A washable robot's last housing bends between two fork cheeks and carries the tool's drive. Measure from where bend and tool axes cross.

Its seals, facing rings at ±42 mm, need recesses 70 mm across, 3 mm deep. On the left, the bend reducer's 60 mm body ends 14 mm from the middle in a 22 mm spigot and eight M4 threads on a 32 mm circle, at 60, 88, 116 and 144 degrees to both sides of forward, with a 4 mm dowel straight back on that circle. On the right runs a 52 mm bearing, 7 mm wide. Through it the tool's drive comes in on a 27 mm boss that ends 17.5 mm from the middle, and two mitre gears, 21.4 mm across with their backs at 18 mm, turn it forward.

In front, the tool reducer's 66 mm carrier flange seats at 49 mm with eight M3 screws on 60 mm; behind it the carrier is 53 mm across back to 37 mm, 35 mm across back to 34 mm and 23 mm across back to 18.5 mm. A seal 71 mm across, 4 mm deep, surrounds the tool flange, whose face is at 90 mm.

At ±135 degrees swing the fork's wall lies 41 mm from the tool axis. Peak torque is 44 N m; make 300 a year.

Two crossing bores suggest a T: a barrel 79 mm in diameter across and a nose of 75 mm forward. At the end of the swing the nose clears the fork by 41 - 37.5 = 3.5 mm.

Thin walls round large bores favour investment casting in A356. All three cavities open straight outward, so the wax die needs only three slides. The seats are then milled from the nose and both barrel ends.

The barrel ends at ±35 mm, 7 mm short of the sealing rings, which gives the lips room to bend. On the left a 4 mm wall takes the reducer's spigot, its eight screws and a dowel hole that clocks it. On the right the bearing sits directly behind its seal.

The nose is stepped: 71 mm for the seal, 66 mm for the reducer and 53.5 mm for its carrier, with about 4.5 mm of wall round the reducer. The tool reducer's screws enter blind threads 7 mm deep. A blended neck joins nose to barrel without a dirt trap.

The part in build123d (millimetres):

```python
"""Wrist."""

import math
from functools import cache
from typing import NamedTuple
from build123d import *

WRIST = 90
STOCK = 2  # on cast faces that are machined
LEAD_IN = 0.5
SLIP = 0.02  # off a shaft in a keyed hub or a sliding bearing ring
PITCH = {3: 0.5, 4: 0.7, 5: 0.8, 6: 1, 10: 1.5}
CLEARANCE = {3: 3.4, 4: 4.5, 5: 5.5, 6: 6.6}
DOWEL_LENGTH = {3: 8, 4: 12, 5: 12}
LEFT, RIGHT = 1, -1
SIDES = (LEFT, RIGHT)


class Holes(NamedTuple):
    """Equal holes in a face whose z points out of the metal. kind: drilled, tapped or reamed; end: through, point or flat."""

    face: Plane
    spots: list
    d: float
    depth: float
    kind: str = "drilled"
    end: str = "through"


class Seat(NamedTuple):
    """A stepped bore in a face, as (diameter, depth from the face) from the mouth inward."""

    face: Plane
    steps: list


class Land(NamedTuple):
    """A machined flat: round with diameter size, or (length, width, corner radius), and free of metal for height above it."""

    face: Plane
    size: object
    height: float = 6


def polar(radius, angle):
    return radius * math.cos(math.radians(angle)), radius * math.sin(math.radians(angle))


def circle_of(diameter, count, start=0.0):
    return [polar(diameter / 2, start + 360 * k / count) for k in range(count)]


def screw_circle(screws):
    """The places of (size, circle, count) screws. In place of the count, angles that hold to both sides of x."""
    _, diameter, count = screws
    if isinstance(count, tuple):
        return [polar(diameter / 2, side * angle) for side in SIDES for angle in count]
    return circle_of(diameter, count, 180 / count)


def dowel_hole(face, screws, depth=0, angle=180):
    """The hole on a bolt circle for the dowel that clocks the joint: through depth, or else blind for half of the dowel."""
    d = min(screws[0], max(DOWEL_LENGTH))
    return Holes(face, [polar(screws[1] / 2, angle)], d, depth or DOWEL_LENGTH[d] / 2 + 0.5, "reamed", "through" if depth else "flat")


def flank(y, way, x=0, z=0):
    """The plane at y that looks to the left (1) or right (-1)."""
    return Plane((x, y, z), x_dir=(1, 0, 0), z_dir=(0, way, 0))


def front(x, way=1, y=0, z=0):
    """The plane at x that looks forward (1) or back (-1)."""
    return Plane((x, y, z), x_dir=(0, way, 0), z_dir=(way, 0, 0))


class Shaft(NamedTuple):
    """A keyed shaft end to DIN 6885, with the pulley and the end screw that go on it."""

    d: float
    length: float
    key: float
    key_depth: float
    hub_depth: float
    key_length: float
    screw: int
    screw_length: float
    washer: tuple
    pitch: float  # of the HTD belt
    belt_width: float
    side_play: float  # of the belt between the flanges
    hub: tuple  # diameter, length
    recess: float
    cap: float


SMALL = Shaft(8, 7, 2, 1.2, 1.1, 6, 3, 6, (10.5, 1), 3, 6, 0.5, (15, 3), 12, 29)
OIL_PLUGS = {"L": (24, 1.5, 12, 12), "T": (14, 1.5, 10, 7)}  # in the middle of the output, over the end screw; DIN 906: thread, pitch, length, key
BEARINGS = {
    "688": (8, 16, 5), "698": (8, 19, 6), "608": (8, 22, 7), "6901": (12, 24, 6), "6002": (15, 32, 9),
    "6805": (25, 37, 7), "6808": (40, 52, 7), "6812": (60, 78, 10), "6818": (90, 115, 13),
}


def bearing_seat(name):
    """The bore that a ball bearing's outer ring is pressed into."""
    outside = BEARINGS[name][1]
    return outside - (0.01 if outside < 35 else 0.02)


def slip_seat(name):
    """The bore in a reducer's output, which no anvil can back: the outer ring slides in, and is set with retaining compound."""
    return BEARINGS[name][1] + SLIP


class Cup(NamedTuple):
    """A cup type strain wave unit. z = 0 is its input face."""

    name: str
    foot: tuple  # diameter and length of the housing's first step
    body: tuple  # diameter, end of the bolted part, diameter beyond it
    length: float
    cup: float
    output: tuple  # diameter, thickness, centre hole
    hub: float  # where the wave generator's hub begins
    pilots: tuple  # at the input, at the output; negative for a recess
    body_screws: tuple
    output_screws: tuple
    shaft: Shaft
    grams: tuple


B_UNIT = Cup("high-torque strain wave reducer size 17, 50:1, with crossed roller bearing and seals", (63, 2), (60, 34, 60), 35, 42, (44, 9, slip_seat("688")), 9, (-26, 22), (3, 52, 8), (4, 32, (60, 88, 116, 144)), SMALL, (390, 110, 65))
T_UNIT = Cup("oil-filled strain wave reducer size 17, 50:1, with crossed roller bearing and seals", (50, 12), (66, 33, 50), 36, 41, (43, 9, OIL_PLUGS["T"][0]), -1, (30, -26), (3, 60, 8), (3, 36, 11), SMALL, (400, 100, 55))


class Fork(NamedTuple):
    """A barrel between two cheeks. All places are distances from the middle."""

    end: float  # of the barrel
    ring_face: float
    cheek: float
    pad: float  # the hubs' seat in the cheek
    top: float  # of the hubs' flanges
    ring: float  # diameter of the running ring
    seal: tuple  # diameters at foot, root and lip, and the foot's depth
    nose: float  # of the hubs, or of the reducer that passes the ring
    bore: float  # in the cheek
    flange: float
    screws: tuple
    bearing: str
    passage: float  # through the support hub


B_FORK = Fork(35, 42, 44, 49, 52.5, 82, (70, 73, 79, 3), B_UNIT.body[0], B_UNIT.foot[0], 77, (3, 69, 8), "6808", bearing_seat("608"))


def barrel_end(fork, side, x=0, z=0):
    return flank(side * fork.end, side, x, z)


def support_steps(fork, shoulder):
    """Seal foot, bearing and the shoulder behind it."""
    _, outside, width = BEARINGS[fork.bearing]
    foot, depth = fork.seal[0], fork.seal[3]
    return [(foot, depth), (bearing_seat(fork.bearing), depth + width)] + [(outside - shoulder, depth + width + 7)] * bool(shoulder)


WRIST_BARREL_D, WRIST_END_D, NOSE_D, NOSE_END = 79, 75, 75, 80
NOSE_NECK, NOSE_SHOULDER, NOSE_BLEND = [(17, 16), (45, 37.5)], 22, 5
B_OUTPUT, B_WALL = B_FORK.pad - B_UNIT.length, 4
FLANGE_THICKNESS = 14
T_OUTPUT = WRIST - FLANGE_THICKNESS
T_INPUT = T_OUTPUT - T_UNIT.length
T_FLANGE = T_INPUT + T_UNIT.foot[1]
CARRIER_FLANGE = 3
CARRIER_CUP = 53
T_SEAL = (71, 4)  # diameter, depth
WRIST_END_LANDS = [Land(barrel_end(B_FORK, side), WRIST_END_D + 3) for side in SIDES]
WRIST_UNIT_SEAT = Seat(WRIST_END_LANDS[0].face, [B_FORK.seal[::3], (B_UNIT.body[0] + 1, B_FORK.end - B_OUTPUT), (B_UNIT.pilots[1], B_FORK.end - B_OUTPUT + B_WALL)])
WRIST_BEARING_SEAT = Seat(WRIST_END_LANDS[1].face, support_steps(B_FORK, 0))
WRIST_WALL_LAND = Land(flank(B_OUTPUT - B_WALL, RIGHT), 42)
WRIST_UNIT_HOLES = Holes(flank(B_OUTPUT, LEFT), screw_circle(B_UNIT.output_screws), CLEARANCE[B_UNIT.output_screws[0]], B_WALL)
WRIST_UNIT_DOWEL = dowel_hole(WRIST_UNIT_HOLES.face, B_UNIT.output_screws, B_WALL)
WRIST_NOSE_LAND = Land(front(NOSE_END), NOSE_D + 4)
WRIST_NOSE_SEAT = Seat(WRIST_NOSE_LAND.face, [T_SEAL, (T_UNIT.body[0], NOSE_END - T_FLANGE + CARRIER_FLANGE), (CARRIER_CUP + 0.5, NOSE_END - T_INPUT + CARRIER_FLANGE + 0.5)])
WRIST_NOSE_HOLES = Holes(front(T_FLANGE - CARRIER_FLANGE), screw_circle(T_UNIT.body_screws), T_UNIT.body_screws[0], 7, "tapped", "point")


def turn(profile, plane=Plane.XY, mode=Mode.ADD):
    """Revolves a profile of (radius, height) about the plane's z."""
    with BuildSketch(Plane(plane.origin, x_dir=plane.x_dir, z_dir=-plane.y_dir)) as sketch:
        Polygon(*profile, align=None)
    revolve(sketch.sketch, Axis(plane.origin, plane.z_dir), mode=mode)


def rod(d, z0, z1, plane=Plane.XY, spots=((0, 0),), mode=Mode.ADD):
    """Cylinders from z0 to z1 above the plane."""
    with BuildSketch(plane.offset(z0)) as sketch:
        with Locations(*spots):
            Circle(d / 2)
    extrude(sketch.sketch, z1 - z0, dir=plane.z_dir, mode=mode)


def slab(size, z0, z1, plane=Plane.XY, spots=((0, 0),), mode=Mode.ADD):
    """Rounded blocks (length, width, corner radius) from z0 to z1 above the plane."""
    with BuildSketch(plane.offset(z0)) as sketch:
        with Locations(*spots):
            RectangleRounded(*size)
    extrude(sketch.sketch, z1 - z0, dir=plane.z_dir, mode=mode)


def creases(part, where):
    """The sharp edges whose middles pass the test where."""
    faces = {}
    for face in part.faces():
        for edge in face.edges():
            faces.setdefault(edge, []).append(face)
    return [edge for edge, pair in faces.items() if len(pair) == 2 and where(edge @ 0.5) and pair[0].normal_at(edge @ 0.5).get_angle(pair[1].normal_at(edge @ 0.5)) > 8]


def drilled_depth(holes):
    """How far the full drill goes in a blind hole: past the thread or the reamer."""
    if holes.kind == "tapped":
        return holes.depth + 2 * PITCH[holes.d]
    return holes.depth + (0.6 if holes.kind == "reamed" else 0)


def drill_size(holes):
    return round(holes.d - {"tapped": PITCH.get(holes.d, 0), "reamed": 0.2, "drilled": 0}[holes.kind], 2)


def hole_profile(holes):
    r, core, depth = holes.d / 2, drill_size(holes) / 2, drilled_depth(holes)
    if holes.end == "through":
        return [(0, -holes.depth), (r, -holes.depth), (r, 0), (0, 0)]
    tip = depth + (core * math.tan(math.radians(20)) if holes.end == "point" else 0)
    return [(0, -tip), (core, -depth)] + [(core, -holes.depth), (r, -holes.depth)] * (core < r) + [(r, 0), (0, 0)]


def seat_profile(seat):
    profile, top = [(0, 0)], 0
    for d, depth in seat.steps:
        profile += [(d / 2 + LEAD_IN, -top), (d / 2, -top - LEAD_IN), (d / 2, -depth)]
        top = depth
    return (profile + [(0, -top)])[::-1]


@cache
def cutter(profile):
    with BuildPart() as tool:
        turn(profile)
    return tool.part


def machine(*features):
    """Cuts lands, seats and holes into the part that is being built."""
    for feature in features:
        if isinstance(feature, Land):
            (slab if isinstance(feature.size, tuple) else rod)(feature.size, 0, feature.height, feature.face, mode=Mode.SUBTRACT)
        elif isinstance(feature, Seat):
            turn(seat_profile(feature), feature.face, Mode.SUBTRACT)
        else:
            tool = cutter(tuple(hole_profile(feature)))
            with Locations(*places(feature)):
                add(tool, mode=Mode.SUBTRACT)


def places(holes, lift=0.0):
    """Where a screw stands in each of the holes, lift above their face."""
    return [holes.face.location * Pos(*spot, lift) for spot in holes.spots]


def bevel_end(end, end_d, slope, plane, reach, flat=0, rise=0):
    """Cuts a barrel off with its stock, on a cone that passes through diameter end_d at the finished end."""
    r, foot = end_d / 2, end - reach / slope
    turn([(0, end + STOCK), (r - STOCK * slope, end + STOCK), (r + reach, foot), *[(r + reach + flat, foot + rise)] * bool(flat), (r + reach + flat, end + 40), (0, end + 40)], plane, Mode.SUBTRACT)


@cache
def wrist_skin():
    end, bevel = NOSE_END + STOCK, 2.2
    with BuildPart() as run_out:  # of the blend, beside the barrel's ends
        with BuildSketch():
            Polygon((25, B_FORK.end - bevel), (39, B_FORK.end - bevel), (48, NOSE_D / 2 + 0.5), (48, 50), (25, 50), align=None)
            mirror(about=Plane.XZ)
        extrude(amount=25, both=True)
        rod(WRIST_BARREL_D + 0.1, -60, 60, flank(0, LEFT), mode=Mode.SUBTRACT)
    with BuildPart() as skin:
        rod(WRIST_BARREL_D, -50, 50, flank(0, LEFT))
        with BuildSketch():
            with BuildLine():
                FilletPolyline(*NOSE_NECK, (NOSE_END - 1, NOSE_D / 2), radius=NOSE_SHOULDER)
                Polyline((NOSE_END - 1, NOSE_D / 2), (end, NOSE_D / 2 - 2), (end, 0), (NOSE_NECK[0][0], 0), NOSE_NECK[0])
            make_face()
        revolve(axis=Axis.X)
        fillet(creases(skin.part, lambda p: abs(p.Y) < 45 and 5 < p.X < 60), NOSE_BLEND)
        for side in SIDES:
            bevel_end(B_FORK.end, WRIST_END_D, 1, flank(0, side), bevel)
        add(run_out.part, mode=Mode.SUBTRACT)
    return skin.part


def wrist_cores():
    """The profiles of the three cores: left, right and nose."""
    end, step, floor = B_FORK.end + STOCK, T_FLANGE - CARRIER_FLANGE + STOCK, T_INPUT - CARRIER_FLANGE + STOCK
    return (
        (flank(0, LEFT), [(0, B_OUTPUT - B_WALL - STOCK), (9, B_OUTPUT - B_WALL - STOCK), (9, B_OUTPUT + STOCK), (29, B_OUTPUT + STOCK), (29, end), (0, end)]),
        (flank(0, RIGHT), [(0, B_WALL + STOCK - B_OUTPUT), (24, B_WALL + STOCK - B_OUTPUT), (24, end), (0, end)]),
        (front(0), [(0, 8), (12, 8), (12, 33), (18.5, 33), (18.5, floor), (25, floor), (25, step), (31.5, step), (31.5, NOSE_END + STOCK), (0, NOSE_END + STOCK)]),
    )


@cache
def make_wrist():
    with BuildPart() as wrist:
        add(wrist_skin())
        for plane, profile in wrist_cores():
            turn(profile, plane, Mode.SUBTRACT)
        machine(*WRIST_END_LANDS, WRIST_UNIT_SEAT, WRIST_BEARING_SEAT, WRIST_WALL_LAND, WRIST_UNIT_HOLES, WRIST_UNIT_DOWEL)
        machine(WRIST_NOSE_LAND, WRIST_NOSE_SEAT, WRIST_NOSE_HOLES)
    return wrist.part


result = make_wrist()
```
